- Socket body of a trunking length: it receives the next length's plug, houses the live pins and carries earth.
- Datum: the open mouth; heights from the middle.
- Hangers grip 30 x 46 mm outside. The plug is 28 x 44 mm, needs 0.2 mm of play per side and enters 141.5 mm.
- The plug's M5 screw stops 12 mm in, on the front. Its toothed face is 7.8 mm across and clamps in the plug's channel, 8.5 mm wide at the floor and 1.5 mm deep.
- A pin carrier starts at 143 mm. Its 3.2 x 8.4 mm peg passes the front wall at 153 mm and pushes with up to 150 N.
- Rubber seals press on the bore at 164 and 188 mm.
- A plastic spigot fills the last 25 mm, to 192 mm. Sealed 4 mm rivets: front at 175 mm, 6 mm up; top at 175 mm, 2 mm behind the middle; underside at 173 mm, 8.5 mm in front.
- Earth: the front rivet clamps a 10 mm lug to the inner face. The plug's spring finger slides along the back of the bore at mid-height, to 21.5 mm in, and the screw's teeth bite into their seat.
- IP55 when joined.

Hangers and plug together leave 0.8 mm of wall: 30 x 46 mm outside, 28.4 x 44.4 mm inside. That suits galvanised strip, pierced and embossed flat, then folded. The butt seam is laser-welded tight underneath, because two seals press on the bore. White lacquer goes on last, with the earth faces masked.

The screw must clamp steel on steel in the plug's channel, so I sink a seat 1.5 mm deep and 8.2 mm across, which drops into that channel. A 5.3 mm notch is cut through it from the mouth. It opens to 8.3 mm at the edge, to catch the screw.

The carrier's peg gets a 3.5 x 9 mm slot in a window sunk 1 mm, so its end stays below the outer face. At 150 N the slot's edge bears 150 / (8.4 x 0.8) = 22 MPa. The slot lies on the mouth's side of the seal at 164 mm, so it needs no sealing of its own.

The model, in build123d:

```python
"""Long casing. X runs from the spigot's end (0) to the open mouth (192), so a depth from the mouth is 192 - x. The front faces -Y."""

from build123d import *

CASE_W, CASE_H, CASE_T, CASE_R = 30, 46, 0.8, 0.8
LONG_L = 192
CASE_BORE = CASE_W - 2 * CASE_T, CASE_H - 2 * CASE_T
LOCK_X = 12
SEAT_D, NOTCH_W, NOTCH_LEAD = 8.2, 5.3, 1.5
WINDOW_X, WINDOW_L, WINDOW_H, WINDOW_R, WINDOW_DEEP = 39, 7.5, 13, 1, 1
SLOT_L, SLOT_H, SLOT_R = 3.5, 9, 0.5  # takes the carrier's peg
SUNK = 1.5  # depth of the plug's channel
SEAT_DEEP = SUNK
ADAPTER_OUT = 53
RIVET_HOLE = 4.1
EARTH_RIVET = 70, 6
MALE_TOP = (72, -8.5)
FEMALE_TOP = (70, 2)
ADAPTER_UNDER = MALE_TOP
LONG_HOLES = [[(x - ADAPTER_OUT, y)] for x, y in (EARTH_RIVET, FEMALE_TOP, ADAPTER_UNDER)]


def casing(length, front_holes, top_holes, under_holes):
    # folded from strip; its butt seam underneath is laser-welded tight
    with BuildPart() as tube:
        with BuildSketch(Plane.YZ):
            RectangleRounded(CASE_W, CASE_H, CASE_R + CASE_T)
            RectangleRounded(*CASE_BORE, CASE_R, mode=Mode.SUBTRACT)
        extrude(amount=length)
        for plane, holes, side in ((Plane.XZ, front_holes, 1), (Plane.XY, top_holes, 1), (Plane.XY, under_holes, -1)):
            with BuildSketch(plane):
                with Locations(*holes):
                    Circle(RIVET_HOLE / 2)
            extrude(amount=side * CASE_H, mode=Mode.SUBTRACT)
    return tube.part


with BuildPart() as sleeve:
    add(casing(LONG_L, *LONG_HOLES))
    for face, mode in ((CASE_W / 2 - CASE_T, Mode.ADD), (CASE_W / 2, Mode.SUBTRACT)):  # both sides of the embosses
        with BuildSketch(Plane.XZ.offset(face - SEAT_DEEP)):
            with Locations((LONG_L - LOCK_X, 0)):
                Circle(SEAT_D / 2)
        extrude(amount=SEAT_DEEP, taper=-45, mode=mode)
        with BuildSketch(Plane.XZ.offset(face - WINDOW_DEEP)):
            with Locations((WINDOW_X, 0)):
                RectangleRounded(WINDOW_L, WINDOW_H, WINDOW_R)
        extrude(amount=WINDOW_DEEP, taper=-45, mode=mode)
    with BuildSketch(Plane.XZ):
        with Locations((WINDOW_X, 0)):
            RectangleRounded(SLOT_L, SLOT_H, SLOT_R)
        with Locations((LONG_L, 0)):  # notch for the next length's M5 screw
            SlotCenterToCenter(2 * LOCK_X, NOTCH_W)
            RegularPolygon(NOTCH_W / 2 + NOTCH_LEAD, 4)
    extrude(amount=CASE_W, mode=Mode.SUBTRACT)

result = sleeve.part
```
